Left leg shell for a walking toy, 100,000 a year. Datum: crank pin axis and the figure's middle plane; x outward, y back, z up, in mm. The floor is at z = -32.5.

A link lies inside the leg, outer face at x = 21.2, leaning back 11.6 degrees. Its ring, 6.5 across, reaches x = 24.1 on the datum axis, and the barbed crank pin runs on through it to x = 25.6. Its hook, 4 wide, stands 6.55 to 7.6 up the link, barbed upward, catching at x = 23.95. Down the link is a window 3.2 wide with its upper edge at 7.0 and a ledge from x = 20.3 to 21.2.

Toe and heel bars clip on at x = 24.4, y = -10.7 and 17.3. Each has a body 1.1 to 4.2 above the floor, a slot 2.6 wide, a jaw catching 2.0 behind its centre, and a 1 wide slit starting 2.3 outboard. Wrong-handed bars must not fit.

The leg carries 0.36 N acting at x = 0. Above the pin an arm swings outside x = 26, and its hand dips to z = -3.6 outside x = 27.3.

The weight acts 21 mm inboard, so the leg sees about 8 N mm of twist between bars and link. A hollow ABS shell with 1.1 mm walls, open toward the link, is stiff enough and suits injection moulding. The leaf above the thigh, which the link's hook grips, is 2.6 mm deep; solid, it would sink and hold up the cooling. So it is hollowed 1.5 mm deep from the link's side, which leaves a 1.1 mm face and rim and a 0.9 mm wall round the hook's slot. Only the bridge between slot and ring stays thicker, at 2.75 mm. It is short and has the mould's steel on four sides, and a slight sink there would lie under the arm.

The ring sits in a boss 8.7 mm across. Two hooks keep the link flat against the leg: its own passes through a slot above the ring, and one on the leg, 1 mm thick with a 0.45 mm barb, catches the ledge below. A slot through the thigh lets the mould reach that barb.

Each end of the 22 mm boot has two plates with a 3.1 mm gap for the bar's body, and a post between them. The post's round nose spreads the jaw and its flat back holds it. The lower plate is 0.8 mm wider outward. That fits the slit of the right bar and blocks one of the other hand.

The thigh slopes inward toward the top, under the arm. Knee dome and calf slots are styling.

CAD program (build123d, mm):

```python
"""Left leg."""

import functools
import math
from build123d import *

SIDE, PLAN, FRONT = Plane.YZ, Plane.XY, Plane.XZ


def polar(start, length, angle):
    return start[0] + length * math.cos(math.radians(angle)), start[1] + length * math.sin(math.radians(angle))


def bearing(start, end):
    return math.degrees(math.atan2(end[1] - start[1], end[0] - start[0]))


def rect(u0, u1, v0, v1, radius=0):
    return [(u0, v0, radius), (u1, v0, radius), (u1, v1, radius), (u0, v1, radius)]


def bar(at, length, width, angle=0, radius=0):
    """Corners of a rectangle about its middle, with its length at that angle."""
    return [(*polar(polar(at, u * length / 2, angle), v * width / 2, angle + 90), radius) for u, v in ((-1, -1), (1, -1), (1, 1), (-1, 1))]


WALL = 1.1
DRAFT = 1.0
RIB_DRAFT = 0.6
RIB_T = 0.9
PLAY = 0.1
LEAD_IN = 0.3
CATCH_PLAY = 0.15
LEDGE_T = 0.9
LINK_X = 19.2
LINK_T = 2.0
LINK_LEAN = 11.6
RING_D = 6.5
LEG_HOOK_AT, LINK_HOOK_AT, SLOT_LENGTH, SLOT_W = -6.3, 7.7, 4.0, 1.4  # along the link
LINK_HOOK_SLOT = 1.7
LEG_HOOK_T, LEG_HOOK_W, LEG_HOOK_BARB = 1.0, 3.0, 0.45
LEG_X, SOLE_Z, BOOT_Y, BOOT_HALF = LINK_X + LINK_T, -32.5, 3.3, 11.0
LEDGE_X = LEG_X - LEDGE_T
THIGH_OUT, CALF_OUT, HOOK_ROOT_X = 30, 35, 26.2  # x just outside thigh and calf, and of the root of the hook
LEG_AXIS = (6.5, 2.8)  # the boot, ankle and calf are crowned about this upright line
LEAF, LEAF_X = [(-9.4, -3.5, 1.2), (0, -3.5), (12.5, 7, 2), (9, 12.5, 2), (-6.5, 9.5, 10)], 23.8
THIGH = [(-11, -15, 1.6), (4, -15, 1.6), (11.3, -2, 4), (6, 4.6, 4), (-2, 5.6, 6), (-9.8, -0.8, 5)]
THIGH_CROWN = [(15, -17), (28.2, -17), (26.9, -7, 20), (24.3, 7), (15, 7)]
CALF = [(-6.2, -23, 2), (14.4, -21.8, 1.6), (11.9, -14.4, 9), (-3, -7, 10), (-12, -10.8, 5), (-12.2, -19, 3)]
CALF_CROWN = [(10, -26), (26, -26), (25.8, -15, 22), (21.6, -5), (10, -5)]
ANKLE = [(-5.8, -30, 1.6), (13.3, -30, 1.6), (12.9, -19, 1.6), (-5.8, -19, 1.6)]
ANKLE_CROWN = [(10, -32), (25.6, -32), (25.0, -16), (10, -16)]
BOOT = [(BOOT_Y - BOOT_HALF, SOLE_Z, 0.9), (BOOT_Y + BOOT_HALF, SOLE_Z, 0.9), (BOOT_Y + BOOT_HALF - 0.2, -24, 1.6), (BOOT_Y - BOOT_HALF + 0.2, -25.8, 2.5)]
BOOT_CROWN = [(10, -34), (26.8, -34), (25.9, -22), (10, -22)]
LEG_LINKS = [(THIGH, THIGH_CROWN, (0, 0), 0.9), (CALF, CALF_CROWN, LEG_AXIS, 1.2), (ANKLE, ANKLE_CROWN, LEG_AXIS, 1.0), (BOOT, BOOT_CROWN, LEG_AXIS, 0.7)]
KNEE, KNEE_NORMAL, KNEE_D, KNEE_RISE = (30.5, -0.5, -15.9), (1, -0.15, 0.2), 11.6, 1.9
LEG_SLOTS = [bar((-5.7, -14.4), 5.2, 1.6, 78), bar((7, -16.8), 5.2, 1.5, 82), bar((4, -4.9), 3.8, 1.1, 42)]
POST_X, POST_OUT, POST_D, POST_BACK = 24.4, 3.0, 2.6, 2.0
PLATE_W, PLATE_OUT, PLATE_T, PLATE_GAP = 4.6, 5.1, 1.1, 3.1
PLATE_KEY = 0.8  # the lower plate is so much wider outward, and takes no bar of the wrong hand


def moved_in(corners, inset):
    """The same corners with every side moved in by inset."""
    out = []
    for before, corner, after in zip(corners[-1:] + corners[:-1], corners, corners[1:] + corners[:1]):
        way_in = bearing(before, corner)
        turn = (bearing(corner, after) - way_in + 180) % 360 - 180
        radius = corner[2] if len(corner) > 2 else 0
        radius = radius and max(radius - math.copysign(1, turn) * inset, 0.2)
        out.append((*polar(corner, inset / math.cos(math.radians(turn / 2)), way_in + turn / 2 + 90), radius))
    return out


def outline(corners, plane=PLAN, inset=0):
    """The sketch of an outline."""
    corners = moved_in(corners, inset)
    with BuildSketch() as sketch:
        Polygon(*[corner[:2] for corner in corners], align=None)
        for u, v, radius in corners:
            if radius:
                fillet(sketch.vertices().sort_by_distance((u, v, 0))[0], radius)
    return plane * sketch.sketch.face()


def block(corners, plane, start, end, lean=DRAFT, inset=0, edge=0):
    """An outline extruded from start to end along its plane's normal. lean is its draft; edge rounds its far rim."""
    way = plane.z_dir * math.copysign(1, end - start)
    foot = Plane(plane.offset(start).origin, z_dir=way)
    with BuildPart() as part:
        extrude(outline(corners, plane.offset(start), inset), abs(end - start), dir=way)
        if lean:
            draft([face for face in part.faces() if abs(face.normal_at().dot(way)) < 0.5], foot, lean)
        if edge > 0.2:
            fillet(part.faces().sort_by(Axis(foot.origin, way))[-1].edges(), edge)
    return part.part


def peg(at, d, start, end, lean=0, plane=SIDE, lead=0, mouth=0):
    """A round boss, pin or hole, d across at its start; lead chamfers its far end, and mouth flares its start."""
    length, way = abs(end - start), math.copysign(1, end - start)
    tip = tapered(d, length, lean) / 2
    foot = [(d / 2 + mouth, 0), (d / 2, mouth)] if mouth else [(d / 2, 0)]
    nose = [(tip, length - lead), (tip - lead, length)] if lead else [(tip, length)]
    axis = Plane(plane.from_local_coords((*at, start)), plane.x_dir, plane.z_dir * way)
    with BuildPart() as part:
        revolve(outline([(0, 0), *foot, *nose, (0, length)], axis * FRONT), Axis(axis.origin, axis.z_dir))
    return part.part


def tapered(size, length, lean=RIB_DRAFT):
    """What draft leaves of a size after that length."""
    return size - 2 * length * math.tan(math.radians(lean))


def lens(at, normal, d, rise):
    """A shallow dome."""
    axis = Plane(at, z_dir=normal)
    with BuildPart() as part:
        with BuildSketch(axis * FRONT):
            with BuildLine():
                Polyline((0, rise), (0, 0), (d / 2, 0))
                TangentArc((0, rise), (d / 2, 0), tangent=(1, 0))
            make_face()
        revolve(axis=Axis(at, normal))
    return part.part


def crowned(corners, start, crown, axis=(0, 0), edge=0, inset=0):
    """A limb's body: its side outline from x = start out to a crown that is turned about an upright line."""
    with BuildPart() as part:
        add(block(corners, SIDE, start, start + 16, inset=inset))
        revolve(outline(crown, Plane((*axis, 0), (0, -1, 0), (-1, 0, 0)), inset), Axis((*axis, 0), (0, 0, 1)), 180, mode=Mode.INTERSECT)
        if edge - inset > 0.2:
            rim = part.faces().sort_by(Axis.X)[0].edges()
            sides = [face for face in part.faces() if any(e in rim for e in face.edges())]
            tops = [face for face in part.faces() if face not in sides]
            fillet([e for face in tops for e in face.edges() if any(e in side.edges() for side in sides)], edge - inset)
    return part.part


@functools.cache
def leg_body(inset=0):
    with BuildPart() as body:
        for corners, crown, axis, edge in LEG_LINKS:
            add(crowned(corners, LEG_X, crown, axis, edge, inset))
    return body.part


def along_link(shape):
    """From the upright link to the leg, in which it leans back."""
    return shape.rotate(Axis.X, -LINK_LEAN)


def ring_seat():
    return peg((0, 0), RING_D, LEG_X, THIGH_CROWN[1][0], RIB_DRAFT, mouth=LEAD_IN)


def hook_slot():
    """The slot in the thigh through which the mould reaches the barb of the leg's hook."""
    return along_link(block(bar((0, LEG_HOOK_AT), SLOT_LENGTH, SLOT_W), SIDE, THIGH_OUT, LEDGE_X - CATCH_PLAY, RIB_DRAFT, inset=-0.1))


def on_post(side, way):
    """The place of a post, and of its balance bar, on a leg. side: 1 left, -1 right; way: -1 toe, 1 heel."""
    return Location((side * POST_X, BOOT_Y + way * (BOOT_HALF + POST_OUT), SOLE_Z), (0, 0, 90 + 90 * way))


def post(low, high):
    """Its round nose bends the bar's jaw aside, and its flat back is the catch"""
    nose = POST_D / 2 - PLAY
    return block([(-POST_D / 2, -POST_D / 2, nose), (POST_D / 2, -POST_D / 2, nose), (POST_D / 2, POST_BACK), (-POST_D / 2, POST_BACK)], PLAN, low, high, 0)


@functools.cache
def make_left_leg():
    with BuildPart() as leg:
        add(leg_body())
        add(lens(KNEE, KNEE_NORMAL, KNEE_D, KNEE_RISE))
        add(block(LEAF, SIDE, LEG_X, LEAF_X, edge=0.8))
        add(leg_body(WALL), mode=Mode.SUBTRACT)
        # Hollow inner side of the leaf; the thigh's wall and the one round the hook's slot stand in it, and lean to let the core out
        with BuildPart(mode=Mode.SUBTRACT):
            half = SLOT_LENGTH / 2 + RIB_T
            add(block(LEAF, SIDE, LEG_X, LEAF_X - WALL, inset=WALL))
            add(block(THIGH, SIDE, LEAF_X, LEG_X - 1, RIB_DRAFT), mode=Mode.SUBTRACT)
            add(along_link(block(rect(-half, half, 0, LINK_HOOK_AT + RIB_T, RIB_T), SIDE, LEAF_X, LEG_X - 1, RIB_DRAFT)), mode=Mode.SUBTRACT)
        # Seat for the link's ring, slot for its hook, and the hook that holds its tail
        add(peg((0, 0), RING_D + 2 * WALL, THIGH_OUT, LEG_X, RIB_DRAFT) & leg_body(WALL / 2))
        face = LEG_HOOK_AT - SLOT_W / 2
        add(along_link(block(rect(-LEG_HOOK_W / 2 - 0.05, LEG_HOOK_W / 2 + 0.05, face - LEG_HOOK_T - 0.05, face + 0.1), SIDE, HOOK_ROOT_X, LINK_X + PLAY, RIB_DRAFT)))
        barb = [(LINK_X + PLAY, face - 0.2), (LEDGE_X - CATCH_PLAY, face - 0.2), (LEDGE_X - CATCH_PLAY, face + LEG_HOOK_BARB), (LINK_X + 0.8, face + LEG_HOOK_BARB), (LINK_X + PLAY, face)]
        add(along_link(block(barb, FRONT, PLAY - LEG_HOOK_W / 2, LEG_HOOK_W / 2 - PLAY, 0)))
        add([hook_slot(), ring_seat(), along_link(block(bar((0, LINK_HOOK_AT - LINK_HOOK_SLOT / 2), SLOT_LENGTH, LINK_HOOK_SLOT), SIDE, LEG_X, THIGH_OUT, 0))], mode=Mode.SUBTRACT)
        add([block(slot, SIDE, CALF_OUT, LEG_X + 2, 0) for slot in LEG_SLOTS], mode=Mode.SUBTRACT)
        # Toe and heel: a post between two plates
        for way in (-1, 1):
            end = BOOT_Y + way * BOOT_HALF
            for z, key in ((SOLE_Z + PLAY, PLATE_KEY), (SOLE_Z + PLATE_T + PLATE_GAP, 0)):
                plate = rect(*sorted((end - way * 0.9, end + way * PLATE_OUT)), z, z + PLATE_T - PLAY * (z < SOLE_Z + PLATE_T))
                add([block(plate, SIDE, POST_X, POST_X + out, RIB_DRAFT) for out in (-PLATE_W / 2, PLATE_W / 2 + key)])
            add(on_post(1, way) * post(PLATE_T / 2, 1.5 * PLATE_T + PLATE_GAP))
    return leg.part


result = make_left_leg()
```
